This plate anchors the rear of a sprint starting block and steadies it when the runner pushes with one foot.

Interfaces, from the rail's rear end and centreline:
- A 55 mm wide rail lies on top. Two M8 x 14 screws, 15 and 49 mm ahead of its end, reach 6.8 mm below its underside.
- The pedals' heels come back to 108 mm ahead of the rail's end, at track level.
- Either foot pushes rearward with up to 2.5 kN, 94.5 mm from the centreline.
- Eight bought spikes with a 6 mm long M5 thread and an 8 mm collar screw in from below.
- Two loose 8 mm pins with heads 17 mm across flats are hammered in from above, with space for the hammer beside the rail.
- The block must stay within 360 mm of width.

Need: 2,000 a year, for outdoor use.

A one-sided push tries to turn the block, so the anchors belong far out. The plate is 258 mm wide and its outer spikes sit 121 mm from the centreline, beyond the line of push at 94.5 mm. The inner spikes are at 56 mm, and each pin goes between the two pairs, at 88 mm. That leaves about 50 mm between its head and the rail for the hammer.

Along the rail the plate measures 83 mm. This spreads the spike rows 67 mm apart and keeps the front edge 25 mm behind the rearmost heel, so no pedal rides up on it.

It is S235, 6 mm thick, for the full length of the spike's thread. The outline is laser cut with 8 mm corners, the threads are drilled and tapped, and the plate is polished and chromed. The pin holes are 8.5 mm with a 12 mm countersunk mouth.

CAD program (OpenSCAD, mm):

```openscad
// Crossplate. x runs rearward from the rail's front end, 793 mm ahead of its rear end, y from its centreline, and z up from the plate's underside.

$fn = 96;

PLATE = 6;
RAIL_L = 793;
REAR_SCREWS = [744, 778];
SCREW_D = 8;
CROSS_L = 83;
CROSS_W = 258;
PLATE_CORNER = 8;
PIN_HOLE = 8.5;  // under its countersunk mouth the hole fits the anchor pin
PIN_MOUTH = 12;
CROSS_X = RAIL_L - CROSS_L / 2;
CROSS_PINS = [for (y = [-88, 88]) [CROSS_X, y]];
CROSS_SPIKES = [for (x = [-33.5, 33.5], y = [-121, -56, 56, 121]) [CROSS_X + x, y]];
SPIKE_D = 5;
SPIKE_SINK = 6;
x = CROSS_X;
length = CROSS_L;
width = CROSS_W;
pins = CROSS_PINS;
spikes = CROSS_SPIKES;
screws = REAR_SCREWS;
eps = 0.01;

module plate() {
    translate([x, 0, 0])
        linear_extrude(PLATE)
            offset(r = PLATE_CORNER)
                square([length - 2 * PLATE_CORNER, width - 2 * PLATE_CORNER], center = true);
}

// Through hole with a 90 degree countersink, down from its mouth at z = 0
module csk_hole(d, mouth) {
    rotate_extrude()
        polygon([
            [0, -PLATE - eps],
            [d / 2, -PLATE - eps],
            [d / 2, -(mouth - d) / 2],
            [mouth / 2 + eps, eps],
            [0, eps]
        ]);
}

difference() {
    plate();

    for (p = pins)
        translate([p[0], p[1], PLATE])
            csk_hole(PIN_HOLE, PIN_MOUTH);

    for (p = spikes)
        translate([p[0], p[1], 0])
            mirror([0, 0, 1])
                csk_hole(SPIKE_D, SPIKE_SINK);  // M5

    for (at = screws)
        translate([at, 0, -eps])
            cylinder(d = SCREW_D, h = PLATE + 2 * eps);  // M8
}
```
